Each arm of a six-rotor spraying drone ends in a motor pod. This part is the pod's lower half and holds the motor controller. Datum: the motor's axis at the height of the arm, x outward.

- The upper half meets it at z = 0. The shared rim is a circle of 39 mm radius, with a nose 42 mm wide out to x = 51 and a tail that narrows to the tube.
- Arm tube: 30 mm, ending at x = -56, with a 4.1 mm upright cross hole at x = -74. Both halves grip it.
- The upper half has M3 clearance holes at x = -95 and -86, y = ±20, and M3 threads at (28.5, ±21).
- Controller: 48 x 29 x 13 mm, centred, up to 45 A. It must shed heat. Its lamp shines through a pane 32 mm wide and 15 deep in the nose.
- Leads: two of 4 mm and one of 2.4 mm reach the controller through the arm tube. The motor's three phase leads come down through the upper half.
- On four pods a spray rod bracket bolts on at z = -28, with M3 screws at (0, ±16.5).
- Some wash water gets in.

Yearly need: 12,000.

The housing must carry heat out of the controller, so it is metal: an A380 die casting with 2.5 mm walls. The controller is bonded to the floor, and eleven fins stand 6 mm below it in the rotor's downwash.

The tail is half of a tube clamp. Its seat is cast to 29.92 mm, and the joint is relieved by 0.4 mm, so the four screws grip the tube before the halves meet. A 4 mm peg reaches 1.4 mm into the tube's cross hole. It sets the motor upright and keeps the pod from sliding off.

Two bosses end level with the fin tips and take the spray bracket. They are on every housing, so one casting serves all six arms. The nose window is open at the rim and tapers by 3 degrees, so it needs no slide in the die.

Two 5 mm drains in the floor, outside the fins, let wash water out. After casting, the part is trimmed, drilled, tapped and tumbled before paint.

CAD program (CadQuery, mm):

```python
"""Controller housing."""

import math
import cadquery as cq

TUBE_D = 30
CAST_DRAFT = 2
CLEAR_M3 = 3.4
POD_R = 39
POD_WALL = 2.5
POD_FLOOR = -22
FIN_TIP = -28
POD_NOSE, POD_NOSE_HALF, POD_NECK, POD_TAIL, POD_TUBE_END = 51, 21, -62, -102, -56
CLAMP_OD, CLAMP_GAP, CLAMP_EAR_Y, CLAMP_EAR_HIGH = 35, 0.4, 20, 6
CLAMP_SCREWS, CLAMP_SEAT = (-95, -86), TUBE_D - 0.08  # the halves grip the tube before they meet
CLAMP_RIBS = range(-79, -55, 5)
PEG_X, PEG_D, PEG_HIGH = -74, 4, 1.4  # each half has a peg in the tube's cross hole: it sets the motor upright and keeps the pod on
POD_SCREW = (28.5, 21)
FIN_PITCH, FIN_ROOT = 5.5, 2.4
HOLDER_SCREW_Y = 3 * FIN_PITCH
DRAIN_D, DRAIN_Y = 5, 32  # in the floor, outside the fins: what is washed in past the phase leads runs out again
LENS_HALF = 16
LENS_DEEP = 15


def polar(radius, angle):
    return radius * math.cos(math.radians(angle)), radius * math.sin(math.radians(angle))


def round_feature(places, d, start, end, to):
    """Tapered bosses or holes along z, d across at their start and `to` across at their end."""
    cone = cq.Solid.makeCone(d / 2, to / 2, abs(end - start), cq.Vector(0, 0, start), cq.Vector(0, 0, end - start))
    return cq.Workplane("XY").pushPoints(places).eachpoint(lambda loc: cone.moved(loc))


def drill(places, d, start, end):
    """Straight holes along z."""
    return cq.Workplane("XY", origin=(0, 0, start)).pushPoints(places).circle(d / 2).extrude(end - start)


def turned(profile):
    """A profile of (x, radius) revolved about the x axis."""
    return cq.Workplane("XY").polyline(profile).close().revolve(360, (0, 0, 0), (1, 0, 0))


def pod_plan(inset, z):
    """Round under the motor, with a square nose."""
    r, half, nose = POD_R - inset, POD_NOSE_HALF - inset, POD_NOSE - inset
    corner, blend = 6 - inset, 8 + inset
    # centre of the blend between the round and the side of the nose
    cy = half + blend
    cx = math.sqrt((r + blend) ** 2 - cy**2)
    angle = math.degrees(math.atan2(cy, cx))
    tx, ty = polar(r, angle)
    dx, dy = polar(blend, (angle + 450) / 2)
    mx, my = cx + dx, cy + dy
    kx, ky = nose - corner, half - corner
    k = corner * math.sqrt(0.5)
    return (
        cq.Workplane("XY", origin=(0, 0, z))
        .moveTo(cx, half)
        .threePointArc((mx, my), (tx, ty))
        .threePointArc((-r, 0), (tx, -ty))
        .threePointArc((mx, -my), (cx, -half))
        .lineTo(kx, -half)
        .threePointArc((kx + k, -ky - k), (nose, -ky))
        .lineTo(nose, ky)
        .threePointArc((kx + k, ky + k), (kx, half))
        .close()
        .val()
    )


def pod_body(inset, depth, neck, half):
    """The drafted pod, with a neck that narrows to the tube."""
    shrink = depth * math.tan(math.radians(CAST_DRAFT))
    head = cq.Solid.makeLoft([pod_plan(inset, 0), pod_plan(inset + shrink, -depth)], True)
    x, y = polar(POD_R - inset - 0.3, 124)
    root = -14  # the flanks of the neck run on into the round
    root_half = y + (root - x) * (y - half) / (x - neck)
    flanks = (
        cq.Workplane("XY")
        .polyline([(root, root_half), (neck, half), (neck, -half), (root, -root_half)])
        .close()
        .extrude(-depth, taper=CAST_DRAFT)
    )
    return cq.Workplane(obj=head).union(flanks)


def pod_clamp():
    """Half of the tube clamp, with its ears and cooling ribs."""
    clamp = turned([
        (POD_TAIL, 0),
        (POD_TAIL + 0.8, CLAMP_OD / 2),
        (POD_TUBE_END + 2, CLAMP_OD / 2),
        (POD_TUBE_END + 14, 11),
        (POD_TUBE_END + 14, 0),
    ])
    for x in CLAMP_RIBS:
        clamp = clamp.union(turned([(x - 1.6, 0), (x - 0.7, CLAMP_OD / 2 + 2), (x + 0.7, CLAMP_OD / 2 + 2), (x + 1.6, 0)]))
    clamp = clamp.cut(cq.Workplane("XY", origin=(-60, 0, 0)).box(120, 60, 30, centered=(True, True, False)))
    ear = cq.Sketch().rect(CLAMP_SCREWS[1] - CLAMP_SCREWS[0] + 9, 2 * (CLAMP_EAR_Y + 4)).vertices().fillet(3.5)
    ears = (
        cq.Workplane("XY", origin=(sum(CLAMP_SCREWS) / 2, 0, 0))
        .placeSketch(ear)
        .extrude(-CLAMP_EAR_HIGH, taper=CAST_DRAFT)
    )
    return clamp.union(ears)


CLAMP_SCREW_PLACES = [(x, side * CLAMP_EAR_Y) for x in CLAMP_SCREWS for side in (1, -1)]
POD_SCREW_PLACES = [POD_SCREW, (POD_SCREW[0], -POD_SCREW[1])]
HOLDER_SCREW_PLACES = [(0, HOLDER_SCREW_Y), (0, -HOLDER_SCREW_Y)]
POD_SCREW_SEAT = -6

housing = pod_body(0, -POD_FLOOR, POD_NECK, CLAMP_OD / 2 - 2).union(pod_clamp())

for k in range(-5, 6):  # cooling fins
    y = k * FIN_PITCH
    reach = math.sqrt((POD_R - 3) ** 2 - (abs(y) + 1) ** 2)
    front = POD_NOSE - 4 if abs(k) < 3 else POD_SCREW[0] - 8
    back = min(-reach, POD_NECK + 6 + 2 * max(abs(y) - 12, 0))
    fin = (
        cq.Workplane("XY", origin=((back + front) / 2, y, POD_FLOOR + 0.5))
        .rect(front - back, FIN_ROOT)
        .extrude(FIN_TIP - POD_FLOOR - 0.5, taper=3)
    )
    housing = housing.union(fin)

housing = housing.union(round_feature(HOLDER_SCREW_PLACES, 11, POD_FLOOR + 0.5, FIN_TIP, to=10.4))
housing = housing.union(round_feature(POD_SCREW_PLACES, 11.4, 0, POD_FLOOR, to=10))

# the room inside, around the screw posts
room = pod_body(POD_WALL, -POD_FLOOR - POD_WALL, POD_TUBE_END + POD_WALL, CLAMP_OD / 2 - 1.4)
room = room.cut(round_feature(POD_SCREW_PLACES, 10.4, 0, POD_FLOOR, to=12))
housing = housing.cut(room)

# the tube's seat, the way for the leads, and the gap that lets the screws squeeze
housing = housing.cut(turned([
    (POD_TAIL - 1, 0),
    (POD_TAIL - 1, CLAMP_SEAT / 2),
    (POD_TUBE_END, CLAMP_SEAT / 2),
    (POD_TUBE_END + 0.3, 9.5),
    (POD_TUBE_END + 4, 9.5),
    (POD_TUBE_END + 4.5, 0),
]))
gap = cq.Workplane("XY", origin=((POD_TAIL + POD_NECK) / 2 - 1, 0, 0)).box(POD_NECK - POD_TAIL, 60, 2 * CLAMP_GAP)
housing = housing.cut(gap)

housing = housing.union(
    round_feature([(PEG_X, 0)], PEG_D + 0.1, -(TUBE_D / 2 + 0.5), -(TUBE_D / 2 - PEG_HIGH), to=PEG_D - 0.1)
)

lens_window = (
    cq.Workplane("XY", origin=(POD_NOSE - 1.5, 0, 0))
    .rect(9, 2 * LENS_HALF)
    .extrude(-LENS_DEEP, taper=3)
)
housing = housing.cut(lens_window)

housing = housing.cut(round_feature(POD_SCREW_PLACES, 6.2, POD_SCREW_SEAT, POD_FLOOR, to=7.4))
housing = housing.cut(
    round_feature([(0, DRAIN_Y), (0, -DRAIN_Y)], DRAIN_D, POD_FLOOR + POD_WALL, POD_FLOOR, to=DRAIN_D + 0.4)
)

housing = housing.cut(drill(CLAMP_SCREW_PLACES, 3, -CLAMP_EAR_HIGH, 0))
housing = housing.cut(drill(POD_SCREW_PLACES, CLEAR_M3, POD_SCREW_SEAT, 0))
housing = housing.cut(drill(HOLDER_SCREW_PLACES, 3, FIN_TIP, POD_FLOOR + POD_WALL))

result = housing
```
